At the tip of each rear arm of a drone, a cover in bright yellow has to show the pilot where the tail is, and shield a clamp and a loop of motor leads. It stands on a flat plate, 46 mm across, that has 2.6 mm screw holes 12 mm outboard of the motor's axis and 15 mm to each side. The arm, an 18 mm tube, enters from inboard with its axis 12 mm above the plate. Inside are a clamp 44 mm long across the arm, a 46 mm round motor plate between 24 and 25.5 mm up, and leads that reach 30.4 mm outboard. The spinning part of the motor starts 35 mm up. It bears only air and handling, and 60 are needed a year.

The cover carries no load but has to wrap closely round a disc and a lead loop. Sintered nylon gives that thin, closed shape without a mould, and it takes dye.

In plan, a round body of 24.5 mm radius blends into a nose of 12 mm radius centred 21 mm outboard. With a 1.2 mm wall, the body clears the motor plate by 0.3 mm and the nose clears the leads by more than 1 mm.

The top is open for the motor and slopes up 4 degrees toward the nose, from about 28 to 32 mm. Beside the motor it stays more than 3 mm below the spinning part.

The arm enters through an 18.4 mm hole, which leaves 0.2 mm all round for the print's tolerance. Two lugs, 6 mm high and joined to the wall, have 1.8 mm pilot holes for 2.2 mm tapping screws from below. The part prints standing on its flat rim.

The model, in build123d:

```python
"""Cowl."""

from functools import cache
from math import cos, radians, sin
from build123d import *

PRINT_PLAY = 0.4
TUBE_D = 18
CLAMP_H = 12
SLEEVE_BORE = TUBE_D + PRINT_PLAY
COWL_R, COWL_NOSE_R, COWL_NOSE_X, COWL_BLEND, COWL_WALL, COWL_H, COWL_SLOPE = 24.5, 12, 21, 10, 1.2, 30, 4
COWL_LUGS, COWL_LUG_D, COWL_LUG_H = [(12, 15), (12, -15)], 7, 6


def pierce(points, d):
    """Round holes in the open sketch."""
    with Locations(*points):
        Circle(d / 2, mode=Mode.SUBTRACT)


def egg(less):
    """The plan of a cowl, less a wall: a round body that blends into a round nose."""
    with BuildSketch() as plan:
        Circle(COWL_R - less)
        with Locations((COWL_NOSE_X, 0)):
            Circle(COWL_NOSE_R - less)
        fillet([v for v in plan.vertices() if abs(v.Y) > 1], COWL_BLEND + less)
    return plan.sketch


@cache
def make_cowl():
    """The yellow wall round a tip clamp and its lead loop; z = 0 lies on the tip plate."""
    with BuildPart() as cowl:
        extrude(egg(0), amount=2 * COWL_H)
        extrude(egg(COWL_WALL), amount=2 * COWL_H, mode=Mode.SUBTRACT)
        split(bisect_by=Plane((0, 0, COWL_H), z_dir=(-sin(radians(COWL_SLOPE)), 0, cos(radians(COWL_SLOPE)))), keep=Keep.BOTTOM)
        with BuildSketch():
            for x, y in COWL_LUGS:
                SlotCenterPoint((x * 1.2, y * 1.2), (x, y), COWL_LUG_D)
            add(egg(COWL_WALL / 2), mode=Mode.INTERSECT)
            pierce(COWL_LUGS, 1.8)
        extrude(amount=COWL_LUG_H)
        with BuildSketch(Plane.YZ):
            with Locations((0, CLAMP_H)):
                Circle(SLEEVE_BORE / 2)
        extrude(amount=-COWL_R - 1, mode=Mode.SUBTRACT)
    return cowl.part


result = make_cowl()
```
